Provide a crane lifting point at the end of a channel beam on a shipping stand. Stand and robot weigh 1,730 kg; assume that only two of the four points carry, so 8.5 kN each.

Datum: the beam's end, on its centreline, x outward. The channel is 164 mm high and 67 mm deep inside its flanges, with an 8 mm web. The web has 17.5 mm holes at x = -47 and -217, 31 mm above and below the centreline, for M16 x 45 screws put in from the outside of the web with 3 mm washers.

The shackle has a 25 mm pin and a 50 mm jaw, and its eyes are 54 mm across. It must swing freely beyond the beam's end. We need 600 a year.

A flat bar inside the channel, reaching out past its end, puts the eye in the open and needs no welding. It is S235, 400 x 100 x 45 mm. The 45 mm fits the shackle's 50 mm jaw and the channel's 67 mm depth.

The eye is 26 mm for the 25 mm pin, 110 mm beyond the beam, so the shackle's eyes clear it by 83 mm. At the first screws the bar bends with 8.5 kN x 157 mm = 1.33 kN m. Less the two holes that is 29 MPa. The most loaded screw takes about 7.7 kN sideways.

The M16 threads go right through the bar, and the screws engage 34 mm of them. The outer corners are cut back by 22 mm. The bar is sawn and tapped, then held by those threads while the eye and corners are milled.

The model, in OpenSCAD:

```openscad
// Lifting bar.

$fn = 96;

eps = 0.1;

lift_bar = [400, 100, 45];
lift_bar_out = 155;
lift_bar_chamfer = 22;
lift_eye = 26;
lift_eye_in = 45;
lift_screws = [170, 62];
lift_screws_in = 132;
lift_thread = 16;

lift_bar_outline = [
    [lift_bar_out - lift_bar[0], -lift_bar[1] / 2],
    [lift_bar_out - lift_bar_chamfer, -lift_bar[1] / 2],
    [lift_bar_out, lift_bar_chamfer - lift_bar[1] / 2],
    [lift_bar_out, lift_bar[1] / 2 - lift_bar_chamfer],
    [lift_bar_out - lift_bar_chamfer, lift_bar[1] / 2],
    [lift_bar_out - lift_bar[0], lift_bar[1] / 2]
];

module through_hole(d) {
    cylinder(d = d, h = lift_bar[2] + 2 * eps, center = true);
}

module lifting_bar() {
    difference() {
        linear_extrude(height = lift_bar[2], center = true)
            polygon(lift_bar_outline);

        translate([lift_bar_out - lift_eye_in, 0, 0])
            through_hole(lift_eye);

        for (x = [-1, 1], y = [-1, 1])
            translate([x * lift_screws[0] / 2 - lift_screws_in, y * lift_screws[1] / 2, 0])
                through_hole(lift_thread);
    }
}

lifting_bar();
```
